This plate carries the left feet of a robot's scissor lift. One a year, indoors.

Datum in mm: centre plane, deck top, front foot pivot (66 up). "Back" is from that pivot.

- Front foot: fixed 4 mm pin. Its link starts 75.5 out; load 40 N.
- Rear foot: 4 mm rod, sliding from 80 to 123 from the pivot along a line that falls 6° to the rear.
- Other links swing between 69 and 75 out, at least 47 above the deck and 38 from the front foot pivot.
- Cross beams end at 64 out. Front screws: 6.5 forward, 50.5 up; 0.5 forward, 44 up. Rear screws: 134 back, 61 and 75 up.
- Gear shaft, 4 mm, turning slowly: 16 back, 50 up.
- Limit switch inside: M2 screws 8.2 and 14.7 back, 77.2 up.
- Deck screws: 72.5 out; 24, 90 and 120 back.
- Deck and beam screws: 2.9 mm tapping screws, heads 5.5 wide and 2.4 high.

Between the beams at 64 mm and the swinging links at 69 mm there is room for a 4 mm plate with 1 mm to spare. The screws' heads stand out up to 2.4 mm, but none of these links passes over them; the nearest stays over 5 mm away. It is 151 mm long and 80 mm high, with a window where nothing is fixed.

The foot pin needs more than 4 mm of support, as its link sits further out. An 11 mm boss reaches to 75.2 mm and gives the pin 11.2 mm of hole, reamed to 3.97 mm so that it stays tight. The load then acts only 3.3 mm beyond the boss. The boss crosses the layer of the other links, but they stay 38 mm from the pivot and its radius is 5.5 mm.

The rear slot is 4.4 mm wide and slopes by 6°. Its end centres lie 78 and 126 mm from the pivot, so the rod never reaches them. The gear shaft turns slowly and runs in a plain 4.3 mm hole.

A 4 mm flange at the foot takes the deck screws, below the links. I print the plate in PETG on its inner face, so the layers lie in the plane of the load. The boss is bent across its layers, but 40 N at 10.5 mm from the plate makes only 3.3 MPa at its root, and printed PETG holds some 20 MPa that way.

CAD program (FreeCAD, mm):

```python
"""Left frame side, in the robot's axes: x to the right from the centre plane, y to the rear, z up.

The deck's top lies at z = 159 and the front foot pivot at y = -12. frame_side() draws the right side, which is then mirrored.
"""

import math
import FreeCAD as App
import Part
from FreeCAD import Vector

UP = Vector(0, 0, 1)
RIGHT = Vector(1, 0, 0)
LEFT = Vector(-1, 0, 0)
CLEAR = 3.3
CLEAR_SMALL = 2.4
PLAY = 0.3
PLATE = 4
PIN_TIGHT = 3.97
PIN_FREE = 4.3
DECK_TOP = 159
LINK = 135
LINK_MIDDLE = 68
LINK_ARCH = 5.5
LINK_EYE = 11
LINK_THICK = 6
STAGES = 6
FOOT = (-12, 225)
FOOT_SPAN = 86
RAKE = 6
INNER_X = 69
OUTER_X = INNER_X + LINK_THICK + 0.5
FOOT_SLOT = (78, 126)
FRAME_HALF, FRAME_FRONT, FRAME_REAR, FRAME_TOP = 68, -23, 128, 239
FRAME_INSIDE = FRAME_HALF - PLATE
FRAME_WINDOW, FRAME_FOOT_X, FRAME_FOOT_Y = (20, 108, 172, 202), 72.5, (12, 78, 108)
BEAM_SCREWS, REAR_BEAM_SCREWS = [(-18.5, 209.5), (-12.5, 203)], [(122, 234), (122, 220)]
SHAFT_Y, SHAFT_Z = 4, 209
STRIP_FOOT = (-5.5, 323)  # y, z
STRIKER_D = 8
LIFT_RANGE, LOW_STRIKER_Z = (-100, 10), 348
SWITCH, SWITCH_HOLES, SWITCH_CAM = (12.8, 5.8, 6.5), 6.5, 2.8
SWITCH_HINGE = (-5.4, 0.9)
SWITCH_LEVER = 10.6
SWITCH_TIP = SWITCH_HINGE[0] + SWITCH_LEVER


def toward(point, length, angle):
    a = math.radians(angle)
    return point[0] + length * math.cos(a), point[1] + length * math.sin(a)


def heading(a, b):
    return math.degrees(math.atan2(b[1] - a[1], b[0] - a[0]))


def scissor_pivots():
    """Front pivots of each level, as (y, z)."""
    lower, upper = math.hypot(LINK_MIDDLE, LINK_ARCH), math.hypot(LINK - LINK_MIDDLE, LINK_ARCH)
    kink = math.asin(LINK_ARCH / lower) + math.asin(LINK_ARCH / upper)
    raked = lambda across, up: toward(toward(FOOT, FOOT_SPAN / 2 + across, -RAKE), up, 90 - RAKE)
    half, height = FOOT_SPAN / 2, 0
    front = [raked(-half, 0)]
    for _ in range(STAGES):
        slope = math.acos(half / lower)
        half, height = upper * math.cos(slope - kink), height + lower * math.sin(slope) + upper * math.sin(slope - kink)
        front.append(raked(-half, height))
    return front


FRONT_PIVOT = scissor_pivots()
STRIP_ANGLE = heading(STRIP_FOOT, FRONT_PIVOT[2])
LOW_STRIKER = toward(STRIP_FOOT, LOW_STRIKER_Z - STRIP_FOOT[1], STRIP_ANGLE)
SWITCH_REACH = STRIKER_D / 2 + SWITCH_CAM
LOW_SWITCH = (LOW_STRIKER[0] + SWITCH_TIP, LOW_STRIKER[1] + LIFT_RANGE[0] - SWITCH_REACH)  # y, z
SEATS_LIFT_SWITCH = [(LOW_SWITCH[0] + s * SWITCH_HOLES / 2, LOW_SWITCH[1] + 1.5 - SWITCH[2]) for s in (1, -1)]


def block(x, y, z):
    """A box between three pairs of limits."""
    return Part.makeBox(x[1] - x[0], y[1] - y[0], z[1] - z[0], Vector(x[0], y[0], z[0]))


def boss(x, y, z, out, d, depth):
    """A cylinder under a seat on a face, where out points out of the face."""
    return Part.makeCylinder(d / 2, depth, Vector(x, y, z), out * -1)


def outline(points):
    """A plate of the frame's thickness, from its corners as (y, z)."""
    corners = [Vector(FRAME_INSIDE, y, z) for y, z in points]
    return Part.Face(Part.makePolygon(corners + corners[:1])).extrude(RIGHT * PLATE)


def raked_slot(pivot, ends):
    r = (PIN_FREE + 0.1) / 2
    a, b = [toward(pivot, end, -RAKE) for end in ends]
    at = lambda centre, angle: Vector(FRAME_INSIDE, *toward(centre, r, angle - RAKE))
    wire = Part.Wire([
        Part.LineSegment(at(a, 90), at(b, 90)).toShape(),
        Part.Arc(at(b, 90), at(b, 0), at(b, -90)).toShape(),
        Part.LineSegment(at(b, -90), at(a, -90)).toShape(),
        Part.Arc(at(a, -90), at(a, 180), at(a, 90)).toShape(),
    ])
    return Part.Face(wire).extrude(RIGHT * PLATE)


def frame_side():
    y0, y1, z0, z1 = FRAME_WINDOW
    side = block((FRAME_INSIDE, FRAME_HALF), (FRAME_FRONT, FRAME_REAR), (DECK_TOP, FRAME_TOP))
    corner = [e for e in side.Edges
              if abs(e.CenterOfMass.y - FRAME_FRONT) < 0.01 and abs(e.CenterOfMass.z - FRAME_TOP) < 0.01]
    side = side.makeFillet(8, corner)

    window = outline([(y0, z0), (y1, z0), (y1, z1), (y0, z1 + 6)])
    window = window.makeFillet(3, [e for e in window.Edges if e.BoundBox.XLength > PLATE / 2])
    side = side.cut(window).cut(raked_slot(FOOT, FOOT_SLOT))

    foot = block((FRAME_HALF, FRAME_FOOT_X + 4.5), (FRAME_FOOT_Y[0] - 7, FRAME_FOOT_Y[-1] + 7), (DECK_TOP, DECK_TOP + PLATE))
    pivot = (OUTER_X - PLAY, *FOOT, RIGHT)
    eye = boss(*pivot, LINK_EYE, OUTER_X - PLAY - FRAME_HALF)
    side = side.fuse(foot).fuse(eye).removeSplitter()

    holes = [boss(*pivot, PIN_TIGHT, 12), boss(FRAME_HALF, SHAFT_Y, SHAFT_Z, RIGHT, PIN_FREE, PLATE)]
    holes += [boss(FRAME_FOOT_X, y, DECK_TOP + PLATE, UP, CLEAR, PLATE) for y in FRAME_FOOT_Y]
    holes += [boss(FRAME_HALF, y, z, RIGHT, CLEAR, PLATE) for y, z in BEAM_SCREWS + REAR_BEAM_SCREWS]
    for hole in holes:
        side = side.cut(hole)
    return side


part = frame_side().mirror(Vector(0, 0, 0), RIGHT)
for y, z in SEATS_LIFT_SWITCH:
    part = part.cut(boss(-FRAME_HALF, y, z, LEFT, CLEAR_SMALL, PLATE))

result = part
Part.show(result)
```
